- Slides in the curved slot of a reversing link and drives a rocker pin; 400 a year.
- Slot: 10 mm wide, curved to a mean radius of 153 mm, in steel 6 mm thick.
- Datum: the rocker's face. The link's plate lies from 6.6 to 12.6 mm behind it.
- A screw with a 5.95 mm shoulder passes from rocker to block. The underside of its head is 12.9 mm from the datum.
- Along the slot there is room for a block up to 14 mm long.
- Motion: a slow slide as the lever is moved, and small slips at every turn of the engine.
- Load: valve friction, 20 N at most. Occasional oil.
- Play in the slot shows up as lost valve movement, so keep it under 0.1 mm.

Steel on steel with a drop of oil a year would scuff, so the block is brass, milled from bar and left bare.

Its flanks follow the slot's curve. A straight block would touch only at corners or in the middle. At 9.92 mm wide it has 0.08 mm of play in the slot. It is 10 mm long, with corners of 2.5 mm radius.

The block is 12.3 mm thick, though the link is only 6 mm. It fills the whole space from 0.3 mm behind the rocker to the link's back face. This saves a spacer, and doubles the bearing length on the screw, which keeps the block from tipping. The 6 mm hole leaves 2 mm of brass on each side, ample for 20 N.

The part in CadQuery (millimetres):

```python
"""Die block.

z = 0 is the end flush with the link's back face, 12.6 mm behind the rocker's face; z points toward the rocker.
Among the levels below, LEVER_BACK is the rocker's face.
"""

import cadquery as cq

THICK_SHEET = 6
GAP = 0.3  # play on each side of a link
LINK_R = 153
DIE_W = 9.92
DIE_L = 10
DIE_R = 2.5
PIN_D = 6
LEVER_Z = -17
LEVER_BACK = LEVER_Z - THICK_SHEET
LINK_Z = LEVER_BACK - THICK_SHEET - 2 * GAP
LINK_BACK = LINK_Z - THICK_SHEET
DIE_T = LEVER_BACK - GAP - LINK_BACK


def arc_bar(width, length, corner, thickness):
    """A bar through the origin, curved about the link's centre."""
    sector = (
        cq.Workplane("XY")
        .polyline([(LINK_R, 0), (-LINK_R, length), (-LINK_R, -length)])
        .close()
        .extrude(thickness)
    )
    return (
        cq.Workplane("XY")
        .center(LINK_R, 0)
        .circle(LINK_R + width / 2)
        .circle(LINK_R - width / 2)
        .extrude(thickness)
        .intersect(sector)
        .edges("|Z")
        .fillet(corner)
    )


die = (
    arc_bar(DIE_W, DIE_L, DIE_R, DIE_T)
    .faces(">Z")
    .workplane(origin=(0, 0, 0))
    .hole(PIN_D)
)

result = die
```
